Design the removable back of a robot's torso. It carries the controls. Heights are from the floor, depths from the body axis.

- It meets the front half in the plane through the axis. Half widths there: 116 at 878, 160 at 970, 206 at 1,080, 259 at 1,200, 120 at 1,282. The waist is at 836, and a separate neck begins at 1,283.
- The arms' plates cross 225 mm out at height 1,196, tilted 9° with the top outward. Don't touch them.
- Two posts with M5 threads end 101 mm behind the axis, at 1,015 and 1,158.
- M4 threads lie 12 to 13 mm behind each seam, at 940 and 1,030.
- Touch screen: body 135 × 87, bezel 160 × 112, four M3 on 148 × 100, centred at 1,090.
- Stop and start buttons 44 mm either side at 1,006, a key switch at 966: 22 mm types to IEC 60947-5-1.

A slap on the stop button is worth 75 N. 200 a year.

Screen and buttons need a flat seat, while the rest must follow the front half's curves. Vacuum-formed ABS gives both from one cheap form. The seam lies where the torso is widest, so the half shell lifts straight off.

The wall is 3 mm. With the posts ending at 101 mm, the flat panel's outside lies at 104 mm. The stop button is 45 mm from the lower post, about halfway to the curved flank, so the post takes only half of a slap and the sheet bends. Taken as a strip 60 mm wide on a span of 90 mm, with a modulus of 2,200 MPa, it gives by about 4 mm under 75 N. Beside the button's hole the stress is 30 MPa, against some 40 MPa at yield, so the sheet springs back.

The router cuts a window of 136 × 88 mm, which leaves the screen's body 0.5 mm all round, and trims the armholes 1 mm short of the arms' plates. The arms can then flex under load without rubbing.

Four 3.4 mm holes take the screen's screws from inside. The buttons have 22.5 mm holes with a 3.2 mm key notch, so they cannot turn. Two 5.5 mm and four 4.5 mm holes hold the shell; six screws free it.

The model, in build123d:

```python
"""Torso back."""

import functools
import math
from bisect import bisect
from itertools import accumulate
from build123d import *

BODY_Y = 30  # the body axis in the whole robot's frame, in which SHOULDER is given; in this part the axis and the seam lie at y = 0
WAIST_Z = 836
COLLAR_Z = 1282
TORSO_WALL = 3
TRIM = 0.1
SHELL_GAP = 1  # between the torso and what the frame carries (shoulder plates, neck)
SEAM_SCREW_Z = (940, 1030)
SEAM_SCREW_TURN = 6.5
PANEL_HOLE = 22.5
NOTCH = 3.2
TORSO_ROWS = [
    (810, 0, 116, 0, 97, 97, 2), (845, 0, 116, 0, 97, 97, 2), (878, 0, 116, 0, 97, 97, 2), (920, 0, 129, 0, 102, 102, 2.1),
    (970, 0, 160, 0, 111, 110, 2.3), (1020, 0, 190, 0, 120, 115, 2.5), (1080, 0, 206, 0, 126, 118, 2.6), (1125, 0, 214, 0, 124, 118, 2.5),
    (1160, 0, 235, 0, 117, 116, 2.3), (1200, 0, 259, 0, 107, 108, 2.1), (1230, 0, 262, 0, 97, 98, 2), (1248, 0, 241, 0, 90, 90, 2),
    (1258, 0, 202, 0, 86, 86, 2), (1268, 0, 160, 0, 82, 82, 2), (1282, 0, 120, 0, 77, 77, 2), (1305, 0, 84, 0, 72, 72, 2)]
BUST_X, BUST_Z, BUST_RISE, BUST_WIDTH, BUST_ABOVE, BUST_BELOW = 105, 1100, 52, 66, 80, 60
BACK_PANEL = 104  # flat for screen and buttons, behind the body axis
SCREEN_Z = 1090
SCREEN_WINDOW = (136, 88)
SCREEN_SCREWS = (148, 100)
BUTTON_X, BUTTON_Z, RELEASE_Z, BACK_POST_Z = 44, 1006, 966, (1015, 1158)  # stop and start buttons, and the brake release key under them
SHOULDER = (225, BODY_Y, 1196)  # middle of the armhole
ARM_LEAN, ARM_SPREAD, ARM_LENGTH, ARMHOLE_X = 16, 9, 340, -52
FLANGE = 6
CLEAR = {3: 3.4, 4: 4.5, 5: 5.5, 6: 6.6, 8: 9}  # clearance holes


def between(rows):
    """The section at any share of the way along the rows, on curves that pass through them without overshoot."""
    steps = [math.hypot(b[0] - a[0], max(abs(b[1] - a[1]) + abs(b[2] - a[2]), abs(b[4] - a[4]))) for a, b in zip(rows, rows[1:])]
    run = [0, *accumulate(steps)]
    rates = [[(v - u) / h for u, v in zip(a, b)] for a, b, h in zip(rows, rows[1:], steps)]
    slopes = [rates[0], *([2 * p * q / (p + q) if p * q > 0 else 0 for p, q in zip(a, b)] for a, b in zip(rates, rates[1:])), rates[-1]]

    def row(share):
        k = min(max(bisect(run, share * run[-1]) - 1, 0), len(steps) - 1)
        h = steps[k]
        t = (share * run[-1] - run[k]) / h
        return [(1 + 2 * t) * (1 - t) ** 2 * a + t * (1 - t) ** 2 * h * p + t * t * (3 - 2 * t) * b + t * t * (t - 1) * h * q
                for a, b, p, q in zip(rows[k], rows[k + 1], slopes[k], slopes[k + 1])]
    return row


def surface(rows, relief=None):
    """Gives spot(share, turn, depth): the point that lies depth under the skin. relief(x, z) raises the front."""
    row = between(rows)

    def skin(share, turn):
        z, x, half, y, front, back, fullness = row(share)
        c, s = math.cos(math.radians(turn)), math.sin(math.radians(turn))
        r = (abs(c) ** fullness + abs(s) ** fullness) ** (-1 / fullness)
        x, y = x + half * r * c, y + (back if s > 0 else front) * r * s
        return Vector(x, y - (relief(x, z) * math.tanh(3 * s * s) if relief and s < 0 else 0), z)

    def spot(share, turn, depth=0):
        outward = (skin(share, turn + 0.5) - skin(share, turn - 0.5)).cross(skin(share + 0.004, turn) - skin(share - 0.004, turn))
        return skin(share, turn) - outward.normalized() * depth
    return spot


@functools.cache
def lofted(spot, depth=0, seam=90, sections=24, points=24):
    """The solid that lies depth under a skin; its flat ends are cut off later. seam: the turn at which its face closes."""
    wires = []
    for i in range(sections):
        ring = [spot(i / (sections - 1), seam + 360 * k / points, depth) for k in range(points)]
        if i in (0, sections - 1):
            level = sum(p.Z for p in ring) / points
            ring = [Vector(p.X, p.Y, level) for p in ring]
        wires.append(Wire([Edge.make_spline(ring, periodic=True, parameters=list(range(points + 1)))]))
    return Solid.make_loft(wires)


def site(spot, z, turn):
    """The place on a skin at height z, with its own z pointing outward and its x level."""
    low, high = 0, 1
    while high - low > 1e-7:
        share = (low + high) / 2
        low, high = (share, high) if spot(share, turn).Z < z else (low, share)
    outward = spot(share, turn) - spot(share, turn, 1)
    return Plane(spot(share, turn), x_dir=Vector(0, 0, 1).cross(outward), z_dir=outward).location


def bust(x, z):
    up = (z - BUST_Z) / (BUST_ABOVE if z > BUST_Z else BUST_BELOW)
    return BUST_RISE * sum(math.exp(-((x - side * BUST_X) / BUST_WIDTH) ** 2 - up ** 2) for side in (1, -1))


TORSO = surface(TORSO_ROWS, bust)
BACK = 1


def grid(width, depth):
    return [(x * width / 2, y * depth / 2) for y in (-1, 1) for x in (1, -1)]


def arm_place(side):
    return Pos(side * SHOULDER[0], *SHOULDER[1:]) * Rot(0, side * ARM_SPREAD, 0) * Rot(-ARM_LEAN, 0, 0) * Pos(side * (FLANGE - ARMHOLE_X), 0, -ARM_LENGTH)


def armhole(side):
    """On the shoulder plate's inner face, z pointing outward."""
    return arm_place(side) * Plane((side * (ARMHOLE_X - FLANGE), 0, ARM_LENGTH), x_dir=(0, 0, 1), z_dir=(side, 0, 0)).location


def way(place, direction=(0, 0, 1)):
    return (place * Pos(direction)).position - place.position


SIDES = (1, -1)
BODY = Pos(0, BODY_Y, 0)
SEAM_SCREWS = {side: [site(TORSO, z, 90 - side * (90 - SEAM_SCREW_TURN)) for z in SEAM_SCREW_Z] for side in SIDES}
BACK_FACE = Plane((0, BACK_PANEL, 0), x_dir=(-1, 0, 0), z_dir=(0, 1, 0)).location  # on the torso's back panel: y is height
BUTTONS = [BACK_FACE * Pos(side * BUTTON_X, BUTTON_Z) for side in SIDES] + [BACK_FACE * Pos(0, RELEASE_Z)]  # stop, start, brake release


def block(width, depth, height, place):
    return Solid.make_box(width, depth, height).moved(place * Pos(-width / 2, -depth / 2, 0))


def keep(part, origin, normal):
    """What lies on the normal's side of a plane."""
    return part & block(4000, 4000, 2000, Plane(origin, z_dir=normal).location)


def drill(places, diameter, depth):
    """Holes along z of each place, depth to either side of it."""
    with Locations(*places):
        Cylinder(diameter / 2, 2 * depth, mode=Mode.SUBTRACT)


def notch(place, diameter):
    """Where the key notch of a panel hole lies."""
    return place * Pos(0, diameter / 2 + 0.15, 0)


def keyed_holes(places, diameter, depth):
    drill(places, diameter, depth)
    drill([notch(place, diameter) for place in places], NOTCH, depth)


@functools.cache
def torso_body(half, depth=0):
    body = keep(lofted(TORSO, depth, -90 * half, 40, 48), (0, 0, 0), (0, half, 0))
    return keep(body, (0, BACK_PANEL - depth, 0), (0, -1, 0)) if half == BACK else body


def torso_shell(half):
    bounds = block(800, 400, COLLAR_Z - WAIST_Z - 2 * TRIM, Pos(0, half * (200 + TRIM), WAIST_Z + TRIM))
    shell = (torso_body(half) & bounds) - torso_body(half, TORSO_WALL)
    for side in SIDES:
        shell = keep(shell, (BODY.inverse() * armhole(side) * Pos(0, 0, -SHELL_GAP)).position, -way(armhole(side)))
    return shell


with BuildPart() as back:
    add(torso_shell(BACK))
    with BuildSketch(Plane(BACK_FACE)):
        with Locations((0, SCREEN_Z)):
            RectangleRounded(*SCREEN_WINDOW, 6)
            with Locations(*grid(*SCREEN_SCREWS)):
                Circle(CLEAR[3] / 2)
        with Locations(*[(0, z) for z in BACK_POST_Z]):
            Circle(CLEAR[5] / 2)
    extrude(amount=10, both=True, mode=Mode.SUBTRACT)
    keyed_holes(BUTTONS, PANEL_HOLE, 10)
    drill(SEAM_SCREWS[1] + SEAM_SCREWS[-1], CLEAR[4], 6)

result = back.part
```
